An outdoor robot's hull needs a light weather cover in white, 100 a year, that stands sun and rain; heights are from the ground, and y runs rearward from midway between the axles. It rests at 320 mm on a rim 422 mm wide and 670 long, above tyres that reach 300. Under it are a bridge up to 361 mm and a 50 mm square laser scanner at y −128, up to 431, that looks forward at 425, while four 16 mm posts at x ±74, y −142 and 6, rise through it to carry a camera head, and two uprights pass at x ±78 to 84, y 123 to 234. Cable loops beside the bridge reach 404, and a radar behind the cover's front, up to 348, looks out through the plastic.

The head's cable needs a 40 mm hole at x −46, y −68, and each flank carries an M14 antenna mount at y −142, 353 high. Four M4 screws at x ±105, y 125 and 262 hold a rear cover, which closes the opening round the uprights. An insert with a pane, bonded onto the plinth, closes the scanner's window, and a foam gasket under the camera head closes off the holes in the plinth's top. Screws from below enter six blocks glued inside the cover, and squeeze a foam strip on the rim to 2 mm.

I form the cover from 4 mm ASA sheet, which keeps its colour in the sun, over a single raised tool. An injection mould of this size can't pay at 100 a year. The sheet thins to about 3 mm as it draws.

The form is three faceted steps that follow what lies beneath: a rear deck at 370 mm, a front deck at 412 over the bridge, and a plinth at 435, whose underside clears the scanner by 1 mm. Every side leans by at least 7 degrees, so the part lifts off the tool, and the outer edges are rounded by 6 to 8 mm so that the sheet doesn't tear or thin too far there. The inner corners, where one step meets the next, are drawn sharp. The tool needs a radius of 3 mm in them, over which a 3 mm sheet still gives the outside as drawn.

Openings are routed afterwards. The post holes are 19 mm, so the posts never touch the plastic. The rear opening leaves 7 mm beside the uprights, so the cover can be lowered over them. A window in the plinth's front lets the scanner see out.

CAD program (CadQuery, mm):

```python
"""Shell."""

import math
import cadquery as cq

SIDES = (-1, 1)  # right, left
SHELL_Z = 320
SHELL_T = 3
HUMP = ([(123, -335), (207, -178), (207, 112)], (36, 21, 12, 18), 412, 8)
SKIRT = ([(120, -260), (211, -166), (211, 260), (130, 335)], (20, 20, 12, 22, 24), 370, 6)
PLINTH = ([(57, -255), (165, -54), (165, 92)], (39, 7, 31, 30), 435, 6)
COVER_BOSSES = [(s * 105, y) for s in SIDES for y in (125, 262)]
DECK_HOLE = (146, 112, 294)
CABLE_HOLE = 40
SCAN_WINDOW = (148, -175, -162)
SILL = 5
MOUNT_Y = -142
MOUNT_Z = 353
MOUNT_THREAD = 14
POST_D = 16
UPRIGHT_X = 78
PAN_Y = -68
BASE_BOLT = 74
SOCKET_AT = (-46, 0)
POSTS = [(i * BASE_BOLT, PAN_Y + j * BASE_BOLT) for i in SIDES for j in SIDES]


def both_sides(half):
    return [*half, *[(-x, y) for x, y in half[::-1]]]


def facets(form, wall=0):
    """The side planes of a faceted block, from front to rear on the left, each facing outward."""
    foot, leans = [cq.Vector(x, y, SHELL_Z) for x, y in form[0]], form[1]
    line = [cq.Vector(0, foot[0].y, SHELL_Z), *foot, cq.Vector(0, foot[-1].y, SHELL_Z)]
    up = cq.Vector(0, 0, 1)
    planes = []
    for a, b, lean in zip(line, line[1:], map(math.radians, leans)):
        normal = (b - a).cross(up).normalized() * math.cos(lean) + up * math.sin(lean)
        planes.append(cq.Plane(origin=a - normal * wall, xDir=b - a, normal=normal))
    return planes


def faceted(form, wall, low):
    """A block with leaning faces and rounded edges, wall inside the given outside."""
    block = cq.Workplane(origin=(0, 0, low)).box(600, 900, form[2] - wall - low, centered=(True, True, False))
    for plane in facets(form, wall):
        waste = cq.Workplane(plane).rect(3000, 3000).extrude(1000)
        block = block.cut(waste).cut(waste.mirror("YZ"))
    return block.edges().filter(lambda edge: edge.Center().z > low + 0.1).fillet(form[3] - wall)


def shell_body(wall=0, low=SHELL_Z):
    return (
        faceted(HUMP, wall, low)
        .union(faceted(SKIRT, wall, low))
        .union(faceted(PLINTH, wall, HUMP[2] - 12))
    )


SHELL_HOLES = [
    *[(x, y, PLINTH[2], POST_D + 3) for x, y in POSTS],
    (SOCKET_AT[0], PAN_Y, PLINTH[2], CABLE_HOLE),
    *[(x, y, SKIRT[2], 5) for x, y in COVER_BOSSES],
]


def shell_windows():
    """Each routed opening, seen from above, with the highest and lowest z of the cut. The scanner's leaves a sill over the deck."""
    deck = both_sides([
        (UPRIGHT_X + 13, DECK_HOLE[1] + 3),
        (UPRIGHT_X + 13, 240),
        (DECK_HOLE[0] / 2, 250),
        (DECK_HOLE[0] / 2, DECK_HOLE[2]),
    ])
    wide, front, rear = SCAN_WINDOW
    scan, sill = (both_sides([(wide / 2, y), (wide / 2, rear)]) for y in (front, front - SILL))
    return [(deck, SKIRT[2], SKIRT[2] - 5), (scan, PLINTH[2], HUMP[2] + 1), (sill, PLINTH[2], HUMP[2] + SILL)]


shell = shell_body().cut(shell_body(SHELL_T, SHELL_Z - 1))

for window, top, low in shell_windows():
    shell = shell.cut(
        cq.Workplane(origin=(0, 0, low)).polyline(window).close().extrude(top - low + 1).edges("|Z").fillet(4)
    )

for x, y, z, d in SHELL_HOLES:
    shell = shell.cut(cq.Workplane(origin=(x, y, z + 1)).circle(d / 2).extrude(-14))

# mount holes, square to the long side facets of the skirt
lean = math.radians(SKIRT[1][2])
mount_x = SKIRT[0][1][0] - (MOUNT_Z - SHELL_Z) * math.tan(lean)
for s in SIDES:
    place = cq.Plane(
        origin=(s * mount_x, MOUNT_Y, MOUNT_Z),
        xDir=(0, 1, 0),
        normal=(s * math.cos(lean), 0, math.sin(lean)),
    )
    shell = shell.cut(cq.Workplane(place).circle((MOUNT_THREAD + 0.5) / 2).extrude(-(SHELL_T + 2)))

result = shell
```
